- Need: 200 a year, each joining a bought wheel to a driven axle.
- Datum: the axle's shoulder; outward is positive.
- Axle: 20 mm diameter, ends at 31.5. The shoulder's face is 25.3 mm across. A 6 mm wide key from 3.5 to 28.5 stands 2.5 mm above it. An M8 screw with a washer 30 mm across holds the hub on.
- Wheel: 3 mm steel disc whose inner face lies at 22. Centre hole 60.2 mm, four 9 mm holes on a 100 mm circle for M8 bolts.
- The rim round it is 148 mm inside.
- A fixed bearing housing, 62 mm across, ends at -2.
- Load: 27 N m, 54 at peak, both ways; up to 1460 N from the wheel at a standstill; 211 N in driving, with 148 N sideways at the tread, 150 mm from the axis.
- Wet, with fertiliser; wheels get changed on site.

The wheel has to run true to the axle, so the bore, the 60 mm pilot and the wheel's face are turned in one chucking. The keyway is broached afterwards and the bolt holes are tapped.

At peak the key presses with 54 / 0.010 = 5.4 kN. On 2.5 × 19 mm of straight flank that is 114 MPa, and 6061-T6 yields at about 240, so aluminium will do and steel would only add weight.

The flange is 118 mm across and 12 mm thick, which gives the M8 threads one and a half diameters. Behind it a 40 mm boss reaches back to the shoulder and leaves 7.2 mm of metal over the keyway. The pilot stands out 10 mm, so the wheel hangs on it while the bolts go in. The hub ends at 32, just beyond the axle, so the washer clamps it. It is anodised, with the fits and threads masked.

CAD program (CadQuery, mm):

```python
"""Hub. z runs outward along the axle; the axle's shoulder, from which the brief counts, lies at z = 62."""

import cadquery as cq

TRACK = 482
TUB_W = 314
WHEEL_MID = (TRACK - TUB_W) / 2
HUB_D, HUB_T, HUB_PILOT, HUB_BOSS, HUB_END, HUB_PCD = 118, 12, 60, 40, 10, 100
AXLE_D = 20
COLLAR_L = 14
WHEEL_BEARING = (20, 47, 14, 28.6)  # 6204: bore, outside, width, over the inner ring
SPACER_L = 20
BEARINGS_L = 2 * WHEEL_BEARING[2] + SPACER_L
HUB_START, HUB_STOP, HUB_BORE = BEARINGS_L + COLLAR_L, WHEEL_MID + HUB_END, AXLE_D + 0.02
KEY_W = 6
KEY_RISE = 2.8


def half_section(profile):
    """The section of a turned piece, from (diameter, z) corners."""
    return cq.Workplane("XZ").polyline([(d / 2, z) for d, z in profile]).close()


back, bore = WHEEL_MID - HUB_T, HUB_BORE
hub = half_section([
    (bore + 2, HUB_START), (HUB_BOSS, HUB_START), (HUB_BOSS, back), (HUB_D, back), (HUB_D, WHEEL_MID), (HUB_PILOT, WHEEL_MID),
    (HUB_PILOT, HUB_STOP - 1), (HUB_PILOT - 2, HUB_STOP), (bore, HUB_STOP), (bore, HUB_START + 1)
]).revolve(360, (0, 0), (0, 1))

keyway = cq.Workplane("XY", origin=(0, 0, HUB_START)).box(
    KEY_W, AXLE_D / 2 + KEY_RISE, HUB_STOP - HUB_START, centered=(True, False, False))

wheel_bolts = (
    cq.Workplane("XY", origin=(0, 0, back))
    .polarArray(HUB_PCD / 2, 45, 360, 4)
    .circle(8 / 2)
    .extrude(HUB_T)
)

result = hub.cut(keyway).cut(wheel_bolts)
```
